This lid closes the snap drive's case in a fuse switch and carries the pinion that the handle turns. Origin where the drive axis (x, right) meets the handle axis (y, forwards); z up, mm.
- Base at y 0: screw pilots at x ±12, z ±26, 10 deep; 5 mm spigots, 1.5 high, at (−12, 26) and (12, −26).
- Pinion: 22 mm journal, y 17.6 to 28.5; 0.5 mm washer on its flange at 17.6; 660 N forward thrust.
- Its cam foot, radius 6.4 to 10.9, 34° wide, reaches y 33. From 119° (anticlockwise from x) it turns 90° clockwise, and must stop 32° the other way. A 12 mm driver passes its centre.
- Half of: 26 mm journals in both side walls; 4.9 mm trunnions at z ±43, 397 N; stops in the right wall for two opposite lugs (radius 21, 40° wide, the first 55° up from the rear) after 44° upwards.
- M4 rods at y 19, z ±37.5 pull the poles onto x 18.
- Pedestal on y 25, screwed at (−13.5, 45.6) and (13.5, −45.6).
- A bar slides from y 34.
- Left wall: accessory holes, 3.5 mm at y 11, z −35 and 2.5 mm at y 16.5, z −41; a slot, y 16.5 to 19.5, z ±2.8.
- 20,000 yearly.

The pinion's bearing is the main job, and moulding it into the lid saves a separate bush. The material is PA6-GF30 V0, with a 2.5 mm front wall and 2.3 mm sides.

The bearing is a tube 26 mm outside, with a 10.5 mm long bore that tapers from 22.4 to 22.2 mm for draft. Its rear end takes the thrust through the washer: 660 N on about 130 mm² is 5 MPa. The tube ends at y 33, 1 mm short of the sliding bar.

A 4.3 mm wall closes the bore in front. It has a hole for the driver and an arc slot for the cam foot. The slot ends 0.3° past the foot's last position on the anticlockwise side, so that end is the stop; at the other end the foot keeps 3° clear.

The case screws sit in wells, with their heads 7 mm from the joint. A 16 mm screw therefore reaches 9 mm into the base.

The tie nuts lie in pockets with a flat on the floor, which keeps them from turning.

The model, in build123d:

```python
"""Mechanism lid. The model's y runs backwards, against the brief's: the lid's front faces -y."""

from contextlib import contextmanager
from math import cos, radians, sin, tan
from build123d import *

SIDE = Plane.YZ
FRONT = Plane.XZ
CUT = Mode.SUBTRACT
DRAFT = 0.5
FLOOR_R = 0.8
ON, TEST = 90, 45
LOST_OPENING = 13  # play between handle and pinion on opening; small, so that welded contacts keep a forced handle out of OFF
OVERRUN = TEST - LOST_OPENING  # on the way to Test the pinion leaves the crank's teeth
FREE_PLAY = 46  # between crank and contacts: on opening the springs have a run of 12 before they strike
STROKE = ON - FREE_PLAY
CASE_LEFT, CASE_RIGHT, CASE_TOP, CASE_WALL, CASE_SIDE = -17, 18, 49, 2.5, 2.3
LID_FRONT = 25
WALL = 2
HUB_R = 13
JOURNAL_R = 11
DRIVER_R = 6
HUB_BORE = HUB_R + 0.15
NOSE_REAR, NOSE_FLOOR, NOSE_FRONT, WASHER_T = 17.7, 28.7, 33, 0.5  # the pinion's bearing
TIES = [(y, z) for y in (24.5, -19) for z in (37.5, -37.5)]
TIE_HOLE = 4.4
NUT_SEAT = 15
ACCESSORY_HOLES = [(11, 35, 3.5), (16.5, 41, 2.5)]  # y, z, diameter; opposite ones in the lid
SIDE_SLOT = (-19.5, -16.5), (-2.8, 2.8)
LEFT_HOLES_END, RIGHT_HOLES_END = CASE_LEFT + CASE_WALL + 0.4, 7
CASE_SCREWS = [(x, z) for x in (-12, 12) for z in (26, -26)]
CASE_PEGS, CASE_PEG_D, CASE_PEG_H = CASE_SCREWS[::3], 5, 1.5  # spigots that set the lid on the base
PEDESTAL_SCREWS = [(-13.5, 45.6), (13.5, -45.6)]
PILOT = 2.3
SCREW_HOLE = 3.2
SCREW_SEAT = 7
CRANK_BACK = 15.3
ANCHOR = 43
TRUNNION = 5
LUG_R, LUG_OFF, LUG_WIDE = 21, 55, 40
CAM_OFF = 119
CAM_FOOT = 17


@contextmanager
def prism(plane, start, end, mode=Mode.ADD, draft=DRAFT):
    """Extrudes the sketch drawn inside from start to end; it narrows on the way by the draft."""
    root = plane.offset(start)
    with BuildSketch(root, mode=Mode.PRIVATE) as sketch:
        yield
    way = plane.z_dir * (end - start)
    bodies = [Solid.extrude(face, way) for face in sketch.sketch.faces()]
    if draft:
        upright = lambda face: abs(face.normal_at().dot(plane.z_dir)) < 0.01
        bodies = [body.draft(body.faces().filter_by(upright), Plane(root.origin, z_dir=way), draft) for body in bodies]
    add(bodies, mode=mode)


def rect(u0, u1, v0, v1, r=0, mode=Mode.ADD):
    with Locations(((u0 + u1) / 2, (v0 + v1) / 2)):
        if r:
            RectangleRounded(abs(u1 - u0), abs(v1 - v0), r, mode=mode)
        else:
            Rectangle(abs(u1 - u0), abs(v1 - v0), mode=mode)


def rounds(d, *places, mode=Mode.ADD):
    with Locations(*places):
        Circle(d / 2, mode=mode)


def outline(*points, mode=Mode.ADD):
    face = Face(Wire.make_polygon(points))
    add(face if face.normal_at().Z > 0 else -face, mode=mode)


def polar(r, angle):
    return r * cos(radians(angle)), r * sin(radians(angle))


def sector(r, start, end, mode=Mode.ADD):
    arc = Edge.make_three_point_arc(polar(r, start), polar(r, (start + end) / 2), polar(r, end))
    add(Face(Wire([Edge.make_line((0, 0), arc @ 0), arc, Edge.make_line(arc @ 1, (0, 0))])), mode=mode)


def round_floor(plane, floor):
    """Rounds the edges at the bottom of the room just cut."""
    fillet(faces().filter_by(lambda face: plane.offset(floor).contains(face.center())).sort_by(SortBy.AREA)[-1].edges(), FLOOR_R)


def case_holes(way):
    """The side holes of the base (way 1) or lid (way -1), as y, z, diameter: left, then right."""
    ties = [(y, z, TIE_HOLE) for y, z in TIES if y * way > 0]
    return [(way * y, way * z, d) for y, z, d in ACCESSORY_HOLES] + ties * (way > 0), ties


def case_shell(depth, wall, way):
    """What base and lid share: walls, ribs for the spring seats and traps for the tie nuts."""
    top, floor = CASE_TOP - depth * tan(radians(DRAFT)), -way * (depth - wall)
    with prism(SIDE, CASE_LEFT, CASE_RIGHT, draft=0):
        outline((0, -CASE_TOP), (way * depth, -top), (way * depth, top), (0, CASE_TOP))
    with prism(FRONT, 0, floor, CUT):
        rect(CASE_LEFT + CASE_SIDE, CASE_RIGHT - CASE_SIDE, WALL - CASE_TOP, CASE_TOP - WALL, r=1.2)
    round_floor(FRONT, floor)
    with prism(FRONT, floor, 0):
        for x in (-1, 1):
            for z in (-1, 1):
                rect(x * 7.4, x * 10.2, z * (ANCHOR - 5), z * (CASE_TOP - 1))
    left, right = case_holes(way)
    with prism(FRONT, floor, floor + way * 7):
        for _, z, _ in right:
            rect(9, CASE_RIGHT - 1, z - 6, z + 6)
    with prism(FRONT, floor + way * 7, floor, CUT):
        for _, z, _ in right:
            rect(NUT_SEAT - 3.4, NUT_SEAT + 0.05, z - 4.2, z + 4.2)
    for holes, start, end in ((left, CASE_LEFT, LEFT_HOLES_END), (right, CASE_RIGHT, RIGHT_HOLES_END)):
        with prism(SIDE, start, end, CUT, 0):
            for y, z, d in holes:
                rounds(d, (y, z))
    with prism(SIDE, CASE_LEFT, CASE_RIGHT, CUT, 0):
        Circle(HUB_BORE)
    with prism(SIDE, CRANK_BACK, CASE_RIGHT, CUT, 0):  # windows that stop the coupling's lugs
        for start in (LUG_OFF, LUG_OFF + 180):
            sector(LUG_R + 0.3, start - 0.3, start + LUG_WIDE + STROKE + 0.3)
    with prism(SIDE, -11, 11, CUT, 0):
        rounds(TRUNNION + 0.2, (0, ANCHOR), (0, -ANCHOR))


floor = LID_FRONT - CASE_WALL
with BuildPart() as part:
    case_shell(LID_FRONT, CASE_WALL, -1)
    with prism(FRONT, floor, 0):  # screw wells
        rounds(9, *CASE_SCREWS)
    with prism(FRONT, LID_FRONT, SCREW_SEAT, CUT):
        rounds(6.4, *CASE_SCREWS)
    with prism(FRONT, SCREW_SEAT, 0, CUT, 0):
        rounds(SCREW_HOLE, *CASE_SCREWS)
    with prism(FRONT, 0, CASE_PEG_H + 0.2, CUT, 0):
        rounds(CASE_PEG_D + 0.15, *CASE_PEGS)
    with prism(FRONT, floor, floor - 8):
        for x, z in PEDESTAL_SCREWS:
            rect(x * 0.7, x * 1.2, z - 3, z + 3)
    with prism(FRONT, LID_FRONT, LID_FRONT - 9, CUT, 0):
        rounds(PILOT, *PEDESTAL_SCREWS)
    for start, end in ((floor, NOSE_REAR + WASHER_T), (LID_FRONT, NOSE_FRONT)):
        with prism(FRONT, start, end):
            Circle(JOURNAL_R + WALL)
    with prism(FRONT, NOSE_REAR, NOSE_FLOOR, CUT):
        Circle(JOURNAL_R + 0.2)
    with prism(FRONT, NOSE_FLOOR, NOSE_FRONT, CUT):  # the cam pin's foot comes through here, and stops in Test
        Circle(DRIVER_R + 0.15)
        sector(JOURNAL_R + 0.1, CAM_OFF - ON - CAM_FOOT - 3, CAM_OFF + OVERRUN + CAM_FOOT + 0.3)
    with prism(SIDE, CASE_LEFT, LEFT_HOLES_END, CUT, 0):
        rect(*SIDE_SLOT[0], *SIDE_SLOT[1])

result = part.part
```
